A robot arm with a reach of 1,717 mm stands on a pedestal, and this upright joins the pedestal's foot plate, 520 x 540 mm, to a cap plate 290 mm square that lies 576 mm above it; both are welded on. Measured from the centre of its lower end, an air tank hangs on the rear face by four M8 screws at 122 mm to one side and 58 mm to the other, 316 and 441 mm up, a grommet for a 40 mm hole sits in one side, and a fitter's hand must pass through the front to a plug above the cap's central 120 mm hole. A door closes that opening, on four M5 screws 106 mm apart across and 178 mm apart in height. In running, the foot sees 6.5 kN m of bending, and in a crash 17 kN m, or 7 kN m of twist; 400 are needed a year, for an oily shop.

Stiffness decides here, since any tilt is magnified by the arm's reach. I take square hollow section, 300 x 300 x 10 mm in S235, sawn to 576 mm. It needs no seam of its own, welds readily, and gives flat faces for tank and door.

In running, the top tilts by about 6.5 kN m x 0.576 m / EI = 0.00011 rad, or 0.2 mm at full reach. A 200 mm section of the same wall would tilt more than three times as far. In a crash the section with the hand hole sees about 20 MPa, far below yield.

The 10 mm wall takes the tank's M8 threads and the door's M5 threads directly, so no nuts are needed inside. The hand hole is 90 x 170 mm with 20 mm corners. It is milled high in the front face, near the plug and away from the foot, where the bending is greatest. Left as milled, its edges would be sharp and could cut the fitter's hand, so they have a chamfer of 0.5 mm, outside and inside. The 40 mm port is milled in the side.

CAD program (build123d, mm):

```python
"""Column."""

import math
from dataclasses import dataclass
from build123d import *

PEDESTAL_H = 660
LEAD_IN = 0.5
EDGE = 0.5  # chamfer on the edges that a hand meets
THREAD_PITCH = {3: 0.5, 4: 0.7, 5: 0.8, 6: 1, 8: 1.25, 10: 1.5, 12: 1.75, 16: 2, 32: 1.5}
TAP_DRILL = {3: 2.5, 4: 3.3, 5: 4.2, 6: 5, 8: 6.8, 10: 8.5, 12: 10.2, 16: 14, 32: 30.5}
PAD_T = 20
FOOT_T = 20
COLUMN_W, COLUMN_WALL, COLUMN_R = 300, 10, 20
TOP_T = 24
COLUMN_Z = PAD_T + FOOT_T
COLUMN_CAP_T = 20
COLUMN_H = PEDESTAL_H - TOP_T - COLUMN_CAP_T - COLUMN_Z
HAND_HOLE_AT = (-50, 430)
HAND_HOLE_W = 90
HAND_HOLE_H = 170
DOOR_LAP = 16
TANK_Y = -32
TANK_Z = 316
TANK_STRAPS = (40, 165)
TANK_BOLT_Y = 90
PORT_Z, PORT_D = 452, 40


def spot(way, level, u=0, v=0):
    return Vector({"X": (level, u, v), "Y": (u, level, v), "Z": (u, v, level)}[way[-1]])


def toward(way):
    return spot(way, -1 if way[0] == "-" else 1)


def facing(way, level, u=0, v=0, turn=0):
    """A place on a face: its z points out of the face, and its x along u."""
    return Plane(spot(way, level, u, v), spot(way, 0, 1, 0), toward(way)).location * Rot(0, 0, turn)


def four(u, v, at=(0, 0)):
    return [(at[0] + a * u, at[1] + b * v) for a, b in ((1, 1), (-1, 1), (-1, -1), (1, -1))]


def around(at, width, height):
    return at[0] - width / 2, at[0] + width / 2, at[1] - height / 2, at[1] + height / 2


def moved(at, points):
    return [(at[0] + u, at[1] + v) for u, v in points]


def oblong(u0, u1, v0, v1, r):
    return [(u1 - r, v0 + r, r), (u1 - r, v1 - r, r), (u0 + r, v1 - r, r), (u0 + r, v0 + r, r)]


def tangents(way, level, circles):
    """Arcs and their tangents, one after the other, counter-clockwise round circles of (u, v, radius)."""
    on = lambda c, a: spot(way, level, c[0] + c[2] * math.cos(a), c[1] + c[2] * math.sin(a))
    pairs = list(zip(circles, circles[1:] + circles[:1]))
    normals = [math.atan2(b[1] - a[1], b[0] - a[0]) - math.acos((a[2] - b[2]) / math.dist(a[:2], b[:2])) for a, b in pairs]
    edges = []
    for (a, b), came, goes in zip(pairs, normals[-1:] + normals[:-1], normals):
        if abs(a[2]) > 1e-6:
            turn = (goes - came) % math.tau if a[2] > 0 else -((came - goes) % math.tau)
            edges.append(Edge.make_three_point_arc(on(a, came), on(a, came + turn / 2), on(a, goes)))
        edges.append(Edge.make_line(on(a, goes), on(b, goes)))
    return edges


def outline(way, level, circles, inset=0):
    """A sketch round circles of (u, v, radius)."""
    circles = [(u, v, r - inset) for u, v, r in circles]
    if len(circles) == 1:
        u, v, r = circles[0]
        return Face(Wire.make_circle(r, Plane(spot(way, level, u, v), spot(way, 0, 1, 1), spot(way, 1))))
    return Face(Wire(tangents(way, level, circles)))


def prism(way, a, b, circles, inset=0):
    return Solid.extrude(outline(way, a, circles, inset), spot(way, b - a))


def chamfered(points):
    """A profile of (r, z) or (r, z, chamfer) as plain points."""
    out = []
    for before, p, after in zip(points[-1:] + points[:-1], points, points[1:] + points[:1]):
        out += [tuple(p[i] + (q[i] - p[i]) * p[2] / math.dist(p[:2], q[:2]) for i in (0, 1)) for q in (before, after)] if len(p) > 2 else [p]
    return out


def section(points):
    """Half the section of a round piece, to be revolved about z."""
    return Face(Wire.make_polygon([(r, 0, z) for r, z in chamfered(points)]))


def lathed(points):
    return Solid.revolve(section(points), 360, Axis.Z)


@dataclass
class Seat:
    """A round pocket. A fit is bored and has a lead-in; over is the metal that stands above its mouth."""
    way: str
    level: float
    at: tuple
    d: float
    depth: float
    fit: bool = False
    over: float = 0
    lead: float = LEAD_IN

    def solids(self):
        r = self.d / 2
        mouth = [(r, -self.lead), (r + self.lead, 0), (r + self.lead, 0.01), (0, 0.01)] if self.fit else [(r, self.over), (0, self.over)]
        return [facing(self.way, self.level, *self.at) * lathed([(0, -self.depth), (r, -self.depth), *mouth])]


@dataclass
class Holes:
    """kind: "drill", "flat" (a counterbore or spot face), "ream" or "tap" (d is the thread, depth its length)."""
    kind: str
    way: str
    level: float
    points: list
    d: float
    depth: float
    over: float = 0
    through: float = 0

    @property
    def drill(self):
        return TAP_DRILL[self.d] if self.kind == "tap" else round(self.d, 1) - 0.2 if self.kind == "ream" else self.d

    @property
    def drilled(self):
        return self.through or self.depth + (3 * THREAD_PITCH[self.d] if self.kind == "tap" else 2 if self.kind == "ream" else 0)

    @property
    def tip(self):
        """Drills over 25 have a flat bottom."""
        return 0 if self.kind == "flat" or self.drill > 25 else self.drill / 2 / math.tan(math.radians(59))

    def solids(self):
        r, core = self.d / 2, self.drill / 2
        step = [(core, -self.drilled), (core, -self.depth)] if core < r else []
        hole = lathed([(0, -self.drilled - self.tip), *step, (r, -self.depth), (r, self.over), (0, self.over)])
        return [facing(self.way, self.level, *p) * hole for p in self.points]

    def places(self, lift=0):
        return [facing(self.way, self.level, *p) * Pos(0, 0, lift) for p in self.points]


@dataclass
class Window:
    """An opening with round corners, milled through a wall."""
    way: str
    level: float
    area: tuple
    r: float
    depth: float

    def solids(self):
        return [prism(self.way, self.level, self.level - sum(toward(self.way)) * self.depth, oblong(*self.area, self.r))]


def machine(features):
    """Cuts the features, one after the other, from the piece that is being built."""
    for feature in features.values():
        add(feature.solids(), mode=Mode.SUBTRACT)


TANK_BOLTS = [(TANK_Y + side * TANK_BOLT_Y, TANK_Z + z - COLUMN_Z) for z in TANK_STRAPS for side in (-1, 1)]
DOOR_SCREWS = four((HAND_HOLE_W + DOOR_LAP) / 2, HAND_HOLE_H / 2 + 4)
COLUMN = {
    "hand hole": Window("+X", COLUMN_W / 2, around(HAND_HOLE_AT, HAND_HOLE_W, HAND_HOLE_H), 20, COLUMN_WALL + 1),
    "door threads": Holes("tap", "+X", COLUMN_W / 2, moved(HAND_HOLE_AT, DOOR_SCREWS), 5, COLUMN_WALL + 2),
    "cable port": Seat("-Y", -COLUMN_W / 2, (-15, PORT_Z), PORT_D, COLUMN_WALL + 1),
    "tank threads": Holes("tap", "-X", -COLUMN_W / 2, TANK_BOLTS, 8, COLUMN_WALL + 3),
}

with BuildPart() as part:
    with BuildSketch():
        RectangleRounded(COLUMN_W, COLUMN_W, COLUMN_R)
        RectangleRounded(COLUMN_W - 2 * COLUMN_WALL, COLUMN_W - 2 * COLUMN_WALL, COLUMN_R - COLUMN_WALL, mode=Mode.SUBTRACT)
    extrude(amount=COLUMN_H)
    machine(COLUMN)
    # edges of the hand hole, outside and inside; those that run through the wall, along x, stay
    y0, y1, z0, z1 = around(HAND_HOLE_AT, HAND_HOLE_W + 2, HAND_HOLE_H + 2)
    chamfer([e for e in part.edges() if (e @ 0.5).X > 0 and y0 < (e @ 0.5).Y < y1 and z0 < (e @ 0.5).Z < z1 and abs((e % 0.5).X) < 0.5], EDGE)

result = part.part
```
